A servo motor inside a sealed robot housing carries an encoder on its end face, 60 mm across and 24 mm high, which needs a cover against knocks and stray grease while people wire the motor; they should see at once that it is not to be touched. Three M4 threads, whose screws go in with medium threadlocker, lie on a 97 mm circle at 90°, 210° and 330°, and the encoder's connector arm, 15 mm wide and 1.5 to 19.5 mm above the face, leaves at 240° and runs out past 80 mm radius. Stay inside a 112 mm circle, clear of the motor's screw heads, and within 55 mm of height; the motor runs warm, and we need 600 a year.

The cover needs no strength beyond a knock, but it sits on a warm motor and meets threadlocker and grease. Both crack polycarbonate where it is under stress, and here that is round the three screw holes. So I choose PBT, which stands both and the motor's warmth, moulded in red as a warning. At 600 a year a simple two-part tool is reasonable. The model gives the finished sizes, and the tool is cut larger for PBT's shrinkage, which is about three times polycarbonate's.

The cup is 84 mm across at its foot and 40 mm high, with 2.5 mm walls and 2.5° of draft so that it leaves the core. A 108 mm flange of the same thickness takes the three screws in 4.5 mm holes.

The foot has a 1.5 mm radius outside and 4 mm inside, which keeps the wall even round the bend and avoids a sink mark.

The connector arm leaves through a notch that is open at the foot, so the core can shut it off without a slide. It narrows from 22 to 18 mm over 21 mm of height, which leaves about 1.6 mm beside the arm's upper edge and 1.5 mm above it.

The model, in FreeCAD:

```python
"""Encoder cap, moulded in red PBT."""

import math
import FreeCAD as App
import Part
from FreeCAD import Vector


def sin(degrees):
    return math.sin(math.radians(degrees))


def cos(degrees):
    return math.cos(math.radians(degrees))


def tan(degrees):
    return math.tan(math.radians(degrees))


def circle_of(count, d, first=0):
    return [(d / 2 * cos(first + 360 * k / count), d / 2 * sin(first + 360 * k / count)) for k in range(count)]


CLEAR = {3: 3.4, 4: 4.5, 5: 5.5, 6: 6.6, 8: 9, 10: 11}
ENCODER_TURN = -30
CAP_D, CAP_HEIGHT, CAP_WALL, CAP_FLANGE_D, CAP_SCREWS = 84, 40, 2.5, 108, circle_of(3, 97, 90)
CAP_BLEND = 1.5


def drill(piece, spots, d, depth):
    """Holes under the XY plane; a negative depth goes up from it."""
    holes = [Part.makeCylinder(d / 2, abs(depth), Vector(x, y, 0), Vector(0, 0, -depth)) for x, y in spots]
    return piece.cut(holes)


def edges_at(piece, z):
    return [e for e in piece.Edges if abs(e.BoundBox.ZMin - z) < 0.01 and abs(e.BoundBox.ZMax - z) < 0.01]


def cap_body(wall=0):
    r, top = CAP_D / 2 - wall, CAP_HEIGHT - wall
    body = Part.makeCone(r, r - top * tan(2.5), top)
    return body.makeFillet(8 - wall, edges_at(body, top))


def cap_notch():
    y = -(CAP_D / 2 - 8)
    points = [Vector(x, y, z) for x, z in [(-11, 0), (11, 0), (9, 21), (-9, 21), (-11, 0)]]
    return Part.Face(Part.makePolygon(points)).extrude(Vector(0, -30, 0))


def cap_skin():
    flange = Part.makeCylinder(CAP_FLANGE_D / 2, CAP_WALL)
    skin = cap_body().fuse(flange).removeSplitter()
    return skin.makeFillet(CAP_BLEND, [min(edges_at(skin, CAP_WALL), key=lambda edge: edge.Length)])


cap = cap_skin().cut(cap_body(CAP_WALL))
cap = cap.makeFillet(CAP_BLEND + CAP_WALL, [min(edges_at(cap, 0), key=lambda edge: edge.Length)])
cap = cap.cut(cap_notch().rotated(Vector(0, 0, 0), Vector(0, 0, 1), ENCODER_TURN))
cap = drill(cap, CAP_SCREWS, CLEAR[4], -CAP_WALL)

result = cap
Part.show(result)
```
